- Keeps spatter and dust off a servo motor on a welding robot. Two joints have the same motor size, so 800 a year.
- Datum: motor axis and mounting face.
- Motor: 132 mm long. Its flange is 110 mm square with 9 mm cut off each corner, and 12 mm thick. Four M8 screws on a 130 mm circle hold it at the corners; their heads reach 20 mm above the face. Above the flange the motor is eight-sided, 108 mm across flats, up to 106 mm. Its end is a box that reaches 33 mm from the axis, and 43 mm on the cable side.
- Two cables leave toward one side, 119 mm above the face, from sockets 43 mm off the axis and 12 and 16 mm to either side of the middle. The plug at 12 mm is up to 22 mm thick, the one at 16 mm up to 16 mm.
- Two M4 threads in the mounting face, 70 mm from the axis, at right angles to the cable side.
- On one joint a wall stands 64 mm from the axis on the cable side. It is 18 mm high there, and slopes away from the cover above that.
- The cables are plugged in once it is in place.

Sparks land on it, so the plastic is flame-retardant PC-ABS V0. With 800 a year from one tool, moulding pays, and one cover for both joints keeps it at one tool.

The foot is an octagon 126 mm across, which clears the neighbouring wall by 1 mm. Above it the body steps in, with a flute along each corner up to 112 mm. The height is 138 mm with 3 mm walls, which leaves 3 mm over the motor's end.

The cable opening is 50 mm wide. It starts 106 mm up and runs out through the edge of the roof. The two halves of the tool can therefore shape it without a slide.

All sides have 1° of draft. Two round ears, 3 mm thick, take the M4 screws outside the body, where a driver reaches them straight on.

The part in FreeCAD (millimetres):

```python
"""Motor cover."""

import math
import FreeCAD as App
import Part
from FreeCAD import Vector

MIDDLE = (0, 0)


def polar(centre, radius, angle):
    return (centre[0] + radius * math.cos(math.radians(angle)), centre[1] + radius * math.sin(math.radians(angle)))


def ring(centre, circle, count, start=0):
    return [polar(centre, circle / 2, start + 360 * k / count) for k in range(count)]


def corners(points, inset=0):
    """For each corner of an outline that is drawn in by inset: where its arc starts, its middle and its end."""
    found = []
    for before, here, after in zip(points[-1:] + points[:-1], points, points[1:] + points[:1]):
        p = complex(*here[:2])
        a, b = p - complex(*before[:2]), complex(*after[:2]) - p
        a, b = a / abs(a), b / abs(b)
        turn = math.atan2((b / a).imag, (b / a).real)
        inward = 1j * (a + b) / abs(a + b)
        p += inward * inset / math.cos(turn / 2)
        r = math.copysign(max(here[2] - inset * math.copysign(1, turn), 0.5), turn)
        reach = r * math.tan(turn / 2)
        found.append((p - a * reach, p + inward * r * (1 / math.cos(turn / 2) - 1), p + b * reach))
    return found


def outline(points, z, inset=0):
    arcs = [[Vector(p.real, p.imag, z) for p in arc] for arc in corners(points, inset)]
    edges = []
    for (start, middle, end), following in zip(arcs, arcs[1:] + arcs[:1]):
        edges.append(Part.Arc(start, middle, end).toShape())
        edges.append(Part.LineSegment(end, following[0]).toShape())
    return Part.Wire(edges)


def rect(u0, u1, v0, v1, r=0):
    return [(u0, v0, r), (u1, v0, r), (u1, v1, r), (u0, v1, r)]


def octagon(centre, half, corner, r=0):
    flat = half - corner
    return [(centre[0] + u, centre[1] + v, r)
            for u, v in ((half, -flat), (half, flat), (flat, half), (-flat, half), (-half, flat), (-half, -flat), (-flat, -half), (flat, -half))]


def swung(points, angle):
    """An outline, turned about its origin."""
    turned = [complex(*p[:2]) * complex(*polar(MIDDLE, 1, angle)) for p in points]
    return [(q.real, q.imag, *p[2:]) for p, q in zip(points, turned)]


SCREW, CLEAR = 4, 4.5
SHEET = 3
DRAFT = 1
COVER_HALF, COVER_CORNER, COVER_EARS = 63, 18, 140


def fluted(half):
    """The motor cover's section, with a flute along each corner."""
    flat = half - COVER_CORNER
    return [p for k in range(4) for p in swung([(half, flat - 3, 4), (flat - 1, flat - 1, 8), (flat - 3, half, 4)], 90 * k)]


TIERS = [(octagon(MIDDLE, COVER_HALF, COVER_CORNER, 8), 25), (fluted(COVER_HALF - 1), 84), (fluted(COVER_HALF - 3), 112),
         (octagon(MIDDLE, 58, 32, 12), 138)]
EARS = ring(MIDDLE, COVER_EARS, 2, 90)
WINDOW = (rect(46, 70, -25, 25, 3), 106, 140)


def cover_body(wall=0):
    """A cover's outside, or with wall the room in it."""
    slope, low = math.tan(math.radians(DRAFT)), 0
    tiers = []
    for points, top in TIERS:
        tier = Part.makeLoft([outline(points, z, wall + slope * (z - low)) for z in (low - wall, top - wall)], True, True)
        if top == TIERS[-1][1]:
            rim = [e for e in tier.Edges if abs(e.CenterOfMass.z - (top - wall)) < 1e-3]
            tier = tier.makeFillet(SHEET + 1 - wall, rim)
        tiers.append(tier)
        low = top
    body = tiers[0]
    for tier in tiers[1:]:
        body = body.fuse(tier).removeSplitter()
    return body


def cover_ears():
    return [Part.makeCylinder(2 * SCREW + 1, SHEET, Vector(x, y, 0)) for x, y in EARS]


def cover_window(points, low, high):
    inset = (high - low) * math.tan(math.radians(DRAFT))
    return Part.makeLoft([outline(points, low, inset), outline(points, high)], True, True)


cover = cover_body().multiFuse(cover_ears()).removeSplitter()
cover = cover.cut(cover_body(SHEET))
cover = cover.cut(cover_window(*WINDOW))
for x, y in EARS:
    cover = cover.cut(Part.makeCylinder(CLEAR / 2, SHEET + 2, Vector(x, y, -1)))

result = cover.removeSplitter()
Part.show(result)
```
